We need an adapter between a stepper motor and the housing in front of it. Measure from the housing's back face.

The housing has a 62 mm bore, a 4 mm dowel 38 mm to the side standing out 5, and four M6 screws on 60 × 81 that reach 11 mm past its face. The motor weighs 2.6 kg and gives up to 4 N m. It has a 72.96 mm pilot, 2 long, four M5 screws on a 69.6 mm square that reach 11 mm beyond its flange, and a 14 mm shaft, 19 long.

The shaft must fill the coupling's 15.5 mm hub. The coupling is 39 mm across and ends at 12 mm. Its clamp screw, at 7 mm and 12.5 mm to the dowel's side, is turned from above.

A cover slides over everything. Inside it is 89 wide, bulging to 95 at mid-height, and 91.6 high, but only 87.6 high over the middle 42 mm, with 45° flanks out to 46 mm, and corners cut 11.8 at 45°. It should be centred here. 800 a year.

The coupling sets the thickness. At 15 mm the shaft's end lies 4 mm ahead of the plate and fills the hub, and the motor's pilot stays 1 mm behind the coupling. A plate 1 mm thinner would let them touch.

An odd outline with seats on both faces suits milling from 6061-T6 plate, which needs no tool of its own at 800 a year. A 61.96 mm spigot, 3 long, centres the plate in the housing, and a 73 mm recess centres the motor. The 44 mm bore clears the coupling by 2.5 mm all round.

M6 and M5 threads are cut straight into the plate, with 11 mm engaged in each. An 8 mm hole from the top edge leads a key to the clamp screw.

The edge follows the cover's inside with 0.3 mm play, except at the side bulges, which it passes straight, and centres it. Four 5 mm corner radii use up that play beside the middle step, so the cover's edges there need breaking.

The model, in build123d:

```python
"""Motor plate. Joins the motor to the rear housing, inside the cover"""

import math
from build123d import *

LEAD_IN = 0.5  # chamfer at pilots and seats
PILOT_PLAY = 0.04  # comes off the spigot, not the bore
WIDTH = 100
HEIGHT = 96
SHOULDER_WIDTH = 94
BAND, SLOPE_END = 26, 60
FRONT_L = 36
BARREL_L = 366
PLATE_DOWEL = (38, 0)
DOWEL_SLIP = 4.1
DOWEL_HOLE_L = 6
HOUSING_L = 53
PLATE_BOLTS = (60, 81)
ROOM_D = 62
COUPLING_L = 48
HUB_L = 15.5
CLAMP_OFFSET = 12.5
CLAMP_Z = 5
PLATE_L, PLATE_SPIGOT_L, PLATE_BORE, PLATE_PLAY, PLATE_FILLET, KEY_HOLE_D = 15, 3, 44, 0.3, 5, 8
MOTOR_PILOT_D = 73
MOTOR_PILOT_L = 2
MOTOR_BOLTS = (69.6, 69.6)
SHAFT_L = 19
COVER_SIDE, COVER_TOP, COVER_PAD, PAD_W, PAD_FOOT_W, COVER_CORNER = 2.5, 2.2, 4.2, 42, 46, 11.8
X_HOUSING = FRONT_L + BARREL_L
X_COVER = X_HOUSING + HOUSING_L
X_MOTOR = X_COVER + PLATE_L
X_COUPLING = X_MOTOR - SHAFT_L + HUB_L + 0.5 - COUPLING_L
KEY_HOLE_Z = X_COUPLING + COUPLING_L - CLAMP_Z - X_COVER
DRILL_POINT = 140
ON_FLOOR = (Align.CENTER, Align.CENTER, Align.MIN)
CUT = Mode.SUBTRACT


def corners(span):
    """The four places of a rectangular pattern."""
    return [(i * span[0] / 2, j * span[1] / 2) for i, j in ((1, 1), (-1, 1), (-1, -1), (1, -1))]


def all_round(quarter):
    """A closed outline from its first quadrant, symmetric about both axes."""
    half = quarter + [(-x, y) for x, y in reversed(quarter)]
    return half + [(-x, -y) for x, y in half]


def cover_hollow(play=0.0, bands=True):
    """Inside of the motor cover: solid corners for the long screws, and a thick pad above and below."""
    side, top, pad = SHOULDER_WIDTH / 2 - COVER_SIDE - play, HEIGHT / 2 - COVER_TOP - play, HEIGHT / 2 - COVER_PAD - play
    band = [(WIDTH / 2 - COVER_SIDE, BAND / 2), (side, SLOPE_END / 2)] if bands else []
    return all_round(band + [(side, top - COVER_CORNER), (side - COVER_CORNER, top), (PAD_FOOT_W / 2 + play, top), (PAD_W / 2 + play, pad)])


def plate_outline():
    """The motor plate centres the cover's front end."""
    with BuildSketch() as outline:
        Polygon(*cover_hollow(PLATE_PLAY, bands=False), align=None)
        fillet(outline.vertices().filter_by(lambda v: abs(v.X) < PAD_FOOT_W / 2), PLATE_FILLET)
    return outline.sketch


def half_section(points):
    """The sketch of a turned shape, from (diameter, z) points."""
    with BuildSketch(Plane.XZ) as sketch:
        Polygon(*[(d / 2, z) for d, z in points], align=None)
    return sketch.sketch


def turned(points, mode=Mode.ADD):
    revolve(half_section(points), Axis.Z, mode=mode)


def round_bar(d, z0, z1, at=((0, 0),), mode=Mode.ADD):
    with Locations(*[(x, y, z0) for x, y in at]):
        Cylinder(d / 2, z1 - z0, align=ON_FLOOR, mode=mode)


def facing(z, at, way):
    """Mouths of holes in an end face; way is -1 on a front face and 1 on a back face."""
    return [Plane((x, y, z), z_dir=(0, 0, way)) for x, y in at]


def sideways(y, at):
    """Mouths of holes in the top (y > 0) or the underside, at (x, z)."""
    return [Plane((x, y, z), z_dir=(0, math.copysign(1, y), 0)) for x, z in at]


def drilled(mouths, d, depth, point=True):
    tip = d / 2 / math.tan(math.radians(DRILL_POINT / 2)) if point else 0
    for mouth in mouths:
        revolve(mouth * half_section([(0, 0), (d, 0), (d, -depth), (0, -depth - tip)]), Axis(mouth.origin, mouth.z_dir), mode=CUT)


def spigot(d, root, end):
    """A round pilot from z = root, with a lead-in at its end."""
    back = math.copysign(LEAD_IN, root - end)
    turned([(0, root), (d, root), (d, end + back), (d - 2 * LEAD_IN, end), (0, end)])


def seat(d, mouth, floor):
    """A bore from z = mouth, with a lead-in."""
    inward = math.copysign(LEAD_IN, floor - mouth)
    turned([(0, mouth), (d + 2 * LEAD_IN, mouth), (d, mouth + inward), (d, floor), (0, floor)], CUT)


with BuildPart() as plate:
    extrude(plate_outline(), amount=PLATE_L)
    spigot(ROOM_D - PILOT_PLAY, 0, -PLATE_SPIGOT_L)
    seat(MOTOR_PILOT_D, PLATE_L, PLATE_L - MOTOR_PILOT_L - LEAD_IN)
    round_bar(PLATE_BORE, -PLATE_SPIGOT_L, PLATE_L, mode=CUT)
    round_bar(6, 0, PLATE_L, corners(PLATE_BOLTS), CUT)  # M6
    round_bar(5, 0, PLATE_L, corners(MOTOR_BOLTS), CUT)  # M5 on the NEMA 34 pattern
    drilled(facing(0, [PLATE_DOWEL], -1), DOWEL_SLIP, DOWEL_HOLE_L)
    drilled(sideways(HEIGHT / 2, [(CLAMP_OFFSET, KEY_HOLE_Z)]), KEY_HOLE_D, HEIGHT / 2, point=False)

result = plate.part
```
